- Dark oblong face on top of a robot vacuum. It surrounds two keys and covers a camera that looks at the ceiling.
- Datum: centre of the pad, on the robot's top face; depths go down.
- Top panel: opening 58.2 × 25.2 mm with round ends, 2.3 mm deep. The pad must lie flush in it.
- Deck under the panel: its face is 6.3 mm down.
- Keys: 14.6 mm across at the top and 14.7 mm lower down, centred 17 mm to each side along the length. Each has a 17.2 mm flange, with its top 3.3 mm down, that must not come out.
- Camera: wide-angle lens at the centre, ending 2.8 mm down. A foam ring round it, 16.4 mm across and 3 mm thick, stands on a collar 4.5 mm down and must seal against the pad.
- Fingers press on it daily; damp cloths wipe it.
- 500,000 a year.

The camera has to see through the pad, so it is smoked polycarbonate, injection moulded.

The face is 58 × 25 mm, which leaves 0.1 mm all round in the opening. It is 2.3 mm thick, like the panel, so it lies flush and its underside clears the lens by 0.5 mm. The foam ring is squeezed from 3 to 2.2 mm, which keeps dust off the lens.

Nothing screws it down. A skirt under the face measures 60.4 × 27.4 mm, 1.1 mm wider than the opening on each side, and fills the 4 mm between panel and deck. The panel traps it and the deck carries a finger's push.

The key holes are 15 mm: 0.2 mm of room round each cap, and too small for the 17.2 mm flange. Between them 18 mm of flat underside stays, enough for the 16.4 mm ring. A chamfer under each hole leads the key in.

The part in CadQuery (millimetres):

```python
"""Control pad. The origin is on the floor under the robot's middle, with z up; the brief's datum is at (0, -114, 81.3), and the pad's length lies along y."""

import math
import cadquery as cq

DRAFT = 1
HEIGHT = 81.3
TOP_UNDER = 79
PAD_Y, PAD_L, PAD_W = -114, 58, 25
KEY_D = 14.6
KEY_PITCH = 34
DECK_TOP = 75


def block(grow, draft=DRAFT):
    """The pad's outline, grown, at the top's underside, drawn down to the deck and narrowing by the draft; a negative draft widens."""
    depth = TOP_UNDER - DECK_TOP
    end = grow - depth * math.tan(math.radians(draft))
    return (
        cq.Workplane("XY", origin=(0, PAD_Y, TOP_UNDER))
        .slot2D(PAD_L + 2 * grow, PAD_W + 2 * grow, 90)
        .workplane(offset=-depth)
        .slot2D(PAD_L + 2 * end, PAD_W + 2 * end, 90)
        .loft(ruled=True)
    )


# the top, with a lead-in chamfer under each key hole
top = (
    cq.Workplane("XY", origin=(0, PAD_Y, TOP_UNDER))
    .slot2D(PAD_L, PAD_W, 90)
    .rarray(1, KEY_PITCH, 1, 2)
    .circle((KEY_D + 0.4) / 2)
    .extrude(HEIGHT - TOP_UNDER)
    .faces("<Z")
    .edges("%CIRCLE")
    .edges(cq.selectors.RadiusNthSelector(0))
    .chamfer(0.3)
)

skirt = block(1.2).cut(block(-1, -DRAFT))  # the skirt is trapped between panel and deck

result = top.union(skirt)
```
